We need a closing panel for the wiring opening in the front of a robot's elbow, which also holds two signal sockets. With y across from the arm's middle plane and z up from the elbow axis, the opening runs from y = −76 to 86 and z = −50 to 44. Round it is a milled face with four M6 threads at y = −88 and 98, z = −58 and 52.

The sockets have M20 barrels, a 27 mm hexagon outside and a locknut inside. Angled plugs go on them: the body is 30 across, and the cable tail reaches 40 from the socket's axis and can be set in any direction. The panel keeps off splash and carries no load beyond the plugs. Make it for 1,500 robots a year.

Nothing here calls for a bend. A flat 2 mm plate of DC01, laser-cut and powder-coated, carries two plugs easily.

It measures 210 x 134 mm with 6 mm corners. It overlaps the opening by 24 mm at the sides and 20 mm above and below, and each M6 hole is 12 mm from the edges.

The sockets take 20.5 mm holes at y = −48, z = −22 and y = 4, z = 20. Set diagonally, they stand 67 mm apart. A plug's tail needs 40 mm and its neighbour's body 15, so either tail can swing past the other plug. Two tails pointed at each other would still touch, and the fitter has to set them apart.

The plate lies metal to metal on the milled face. That turns splash away, but it is no watertight seal.

CAD program (build123d, mm):

```python
"""Elbow panel, drawn flat: x is the brief's y, y is the brief's z, and z runs outward from the milled face."""

from math import acos, atan2, cos, hypot, pi, sin, tan
from typing import NamedTuple
from build123d import *

PALLET_HIGH = 141
J2_FORWARD, J2_HIGH = 312, 670
UPPER_ARM = 1075
J2_POSE = -39
J3_POSE = 60
TURRET = Pos(0, 0, PALLET_HIGH)
ARM = TURRET * Pos(J2_FORWARD, 0, J2_HIGH) * Rot(0, J2_POSE, 0)
ELBOW = ARM * Pos(0, 0, UPPER_ARM) * Rot(0, J3_POSE, 0)
STOCK = 3
LEAD_IN = 0.6
GROOVE_WIDE = 4
GROOVE_DEEP = 2.4
PITCH = {3: 0.5, 4: 0.7, 5: 0.8, 6: 1, 8: 1.25, 10: 1.5, 12: 1.75, 16: 2, 23: 1, 24: 2, 40: 1.5}
CLEARANCE = {3: 3.4, 4: 4.5, 5: 5.5, 6: 6.6, 8: 9, 10: 11, 12: 13.5, 16: 17.5}
CAP_HEAD = {3: (5.5, 2.5), 4: (7, 3), 5: (8.5, 4), 6: (10, 5), 8: (13, 6), 10: (16, 8), 12: (18, 10), 16: (24, 14)}
X, Y, Z = Vector(1, 0, 0), Vector(0, 1, 0), Vector(0, 0, 1)
CUT = Mode.SUBTRACT


def facing(way, at=(0, 0, 0), turn=0):
    """A work plane at a point, looking along way."""
    across = Y if abs(way.X) > 0.99 else (X - way * way.X).normalized()
    return Plane(at, across.rotate(Axis((0, 0, 0), way), turn), way)


class Seat(NamedTuple):
    """Round cuts whose floors look along way. keep: a spigot that is left standing; lead: the chamfer of a fit."""

    way: Vector
    floors: list
    d: float
    deep: float
    keep: float = 0
    fit: bool = False
    lead: tuple = (LEAD_IN, LEAD_IN)


class Pad(NamedTuple):
    """A milled face that looks along way."""

    way: Vector
    middle: tuple
    long: float
    wide: float
    deep: float = STOCK + 1


class BackFace(NamedTuple):
    """A cut from the side with a grooving tool: the far side of a flange, or a groove round a spigot."""

    way: Vector
    middle: tuple
    d: float
    keep: float
    deep: float = 10


class RingGroove(NamedTuple):
    """A groove in a bore, for a retaining ring or a keyway's run-out, from its deeper flank along way."""

    way: Vector
    middle: tuple
    bore: float
    d: float
    deep: float


class CordGroove(NamedTuple):
    """An O-ring's groove in a face: two half circles of mean diameter d, long apart."""

    way: Vector
    middle: tuple
    long: float
    d: float

    def track(self, more=0):
        return belt([(side * self.long / 2, 0, (self.d + more) / 2) for side in (-1, 1)])


class Holes(NamedTuple):
    """Holes whose mouths look along way. With a thread depth, d is the thread's size."""

    way: Vector
    mouths: list
    d: float
    deep: float
    thread: float = 0
    reamed: bool = False

    def within(self, plane):
        """The same holes for a piece that is built on that plane."""
        way = plane.to_local_coords(plane.origin + self.way)
        return self._replace(way=way, mouths=[plane.to_local_coords(Vector(p)) for p in self.mouths])


def tapped(way, mouths, size, thread):
    return Holes(way, mouths, size, thread + 3 * PITCH[size], thread)


class Bolts(NamedTuple):
    """ISO 4762 screws of class 12.9, fitted with thread locker, at points of a joint face; their heads lie grip further along way."""

    link: Location
    way: Vector
    points: list
    size: int
    length: int
    grip: float

    def heads(self):
        return [Vector(p) + self.way * self.grip for p in self.points]

    def tapped(self, through=0):
        if through:
            return Holes(self.way, self.points, self.size, through, through)
        return tapped(self.way, self.points, self.size, self.length - self.grip + 2 * PITCH[self.size])

    def clear(self):
        return Holes(-self.way, self.points, CLEARANCE[self.size], self.grip)

    def from_heads(self):
        return Holes(self.way, self.heads(), CLEARANCE[self.size], self.grip)

    def sunk(self, deep):
        return Seat(self.way, self.heads(), CAP_HEAD[self.size][0] + 2, deep)

    def places(self):
        return [self.link * facing(self.way, p).location for p in self.heads()]


class Panel(NamedTuple):
    """A flat of a sheet piece, anticlockwise. A flange is (edge number, angle, panel), and lies on that edge's middle."""

    corners: list
    flanges: list = ()
    windows: list = ()


class Sheet(NamedTuple):
    """Sheet on a plane of its link, bent at an inside radius of its thickness."""

    plane: Plane
    thick: float
    panel: Panel
    holes: list = ()


def oblong(x0, x1, y0, y1, r=0):
    return [(x0, y0, r), (x1, y0, r), (x1, y1, r), (x0, y1, r)]


def hinge_line(panel, edge):
    """Where a flange leaves its panel: x along the edge, y outward."""
    a, b = (Vector(panel.corners[k % len(panel.corners)][:2]) for k in (edge, edge + 1))
    return Plane((a + b) / 2, a - b, Z).location


def bend_axis(thick, angle):
    return Axis((0, 0, 2 * thick if angle > 0 else -thick), X)


def bent(thick, angle):
    centre = bend_axis(thick, angle).position
    return Pos(centre) * Rot(angle, 0, 0) * Pos(-centre)


def outline(corners):
    """A sketch through corners (x, y), or (x, y, radius) where they are rounded; a negative radius bevels."""
    points, turns = [Vector(c[:2]) for c in corners], []
    for k, (corner, p) in enumerate(zip(corners, points)):
        if len(corner) < 3 or not corner[2]:
            turns.append([p])
            continue
        back, on = (points[k - 1] - p).normalized(), (points[(k + 1) % len(points)] - p).normalized()
        half, r = acos(back.dot(on)) / 2, abs(corner[2])
        arc = [p + back * r / tan(half), p + (back + on).normalized() * (r / sin(half) - r), p + on * r / tan(half)]
        turns += [arc] if corner[2] > 0 else [arc[:1], arc[2:]]
    return joined_up(turns)


def belt(circles):
    """A sketch drawn tight round circles (x, y, r), anticlockwise; it passes inside those of negative r."""
    normals, turns = [], []
    for (x0, y0, r0), (x1, y1, r1) in zip(circles, circles[1:] + circles[:1]):
        normals.append(atan2(y1 - y0, x1 - x0) - acos((r0 - r1) / hypot(x1 - x0, y1 - y0)))
    for k, (x, y, r) in enumerate(circles):
        wrap = (normals[k] - normals[k - 1]) % (2 * pi if r >= 0 else -2 * pi)
        angles = [normals[k - 1] + wrap * part for part in ((0, 0.5, 1) if r else (0,))]
        turns.append([Vector(x + r * cos(a), y + r * sin(a)) for a in angles])
    return joined_up(turns)


def joined_up(turns):
    """Sharp corners and three-point arcs, joined by straight lines."""
    edges = []
    for turn, following in zip(turns, turns[1:] + turns[:1]):
        if len(turn) == 3:
            edges.append(Edge.make_three_point_arc(*turn))
        if (following[0] - turn[-1]).length > 1e-6:
            edges.append(Edge.make_line(turn[-1], following[0]))
    face = Face(Wire(edges))
    return face if face.normal_at().Z > 0 else -face


def spun(profile, plane=Plane.XY, mode=Mode.ADD):
    """Revolves a profile of (r, z) about a plane's normal."""
    revolve(plane.location * Plane.XZ.location * outline(profile), Axis(plane.origin, plane.z_dir), mode=mode)


def prism(sketch, z0, z1, plane=Plane.XY, mode=Mode.ADD):
    extrude(plane.offset(z0).location * sketch, z1 - z0, dir=plane.z_dir, mode=mode)


def cut_profile(cut):
    """The section (r, z) that a round cut takes away."""
    r = cut.d / 2
    if isinstance(cut, BackFace):
        return oblong(cut.keep / 2, r, -cut.deep, 0)
    if isinstance(cut, RingGroove):
        return oblong(0, r, 0, cut.deep)
    if isinstance(cut, Holes):
        if 0 < cut.thread < cut.deep:
            core = r - PITCH[cut.d] / 2
            return [(0, 0), (r, 0), (r, -cut.thread), (core, -cut.thread), (core, -cut.deep), (0, -cut.deep)]
        return oblong(0, r, -cut.deep, 0)
    if cut.fit and cut.keep:
        inner = cut.keep / 2
        return [(inner, 0), (r, 0), (r, cut.deep), (inner - LEAD_IN, cut.deep), (inner, cut.deep - LEAD_IN)]
    if cut.fit:
        across, long = cut.lead
        return [(0, 0), (r, 0), (r, cut.deep - long), (r + across, cut.deep), (0, cut.deep)]
    return oblong(cut.keep / 2, r, 0, cut.deep)


def cutters(cut):
    with BuildPart() as tool:
        if isinstance(cut, Pad):
            prism(outline(oblong(-cut.long / 2, cut.long / 2, -cut.wide / 2, cut.wide / 2, 10)), 0, cut.deep)
        elif isinstance(cut, CordGroove):
            prism(cut.track(GROOVE_WIDE) - cut.track(-GROOVE_WIDE), -GROOVE_DEEP, 0)
        else:
            spun(cut_profile(cut))
    points = cut[1] if isinstance(cut, (Seat, Holes)) else [cut.middle]
    return [facing(cut.way, p).location * tool.part for p in points]


def machine(cuts):
    """Takes seats, pads and holes out of the part that is being built."""
    for drilled in (False, True):
        tools = [tool for cut in cuts if isinstance(cut, Holes) == drilled for tool in cutters(cut)]
        if tools:
            add(tools, mode=CUT)


def flanged(panel, thick, place):
    prism(outline(panel.corners), 0, thick, Plane(place))
    for window in panel.windows:
        prism(outline(window), 0, thick, Plane(place), CUT)
    for edge, angle, flange in panel.flanges:
        root, axis = place * hinge_line(panel, edge), bend_axis(thick, angle)
        section = Plane.XZ.location * outline(oblong(flange.corners[0][0], flange.corners[1][0], 0, thick))
        revolve(root * section, (axis if angle > 0 else -axis).located(root), abs(angle))
        flanged(flange, thick, root * bent(thick, angle))


COVER_THICK = 2
ELBOW_FRONT = 280
PANEL_BOLTS = Bolts(ELBOW, X, [(ELBOW_FRONT, y, z) for y in (-88, 98) for z in (-58, 52)], 6, 12, 2)


def under_heads(bolts, thick=COVER_THICK):
    return Holes(bolts.way, bolts.heads(), CLEARANCE[bolts.size], thick)


PANEL_SOCKETS = [facing(X, (ELBOW_FRONT + COVER_THICK, y, z)) for y, z in ((-48, -22), (4, 20))]
ELBOW_PANEL = Sheet(
    facing(X, X * ELBOW_FRONT),
    COVER_THICK,
    Panel(oblong(-100, 110, -70, 64, 6)),
    [under_heads(PANEL_BOLTS), Holes(X, [at.origin for at in PANEL_SOCKETS], 20.5, COVER_THICK)],
)
sheet = ELBOW_PANEL

with BuildPart() as piece:
    flanged(sheet.panel, sheet.thick, Location())
    machine([holes.within(sheet.plane) for holes in sheet.holes])

result = piece.part
```
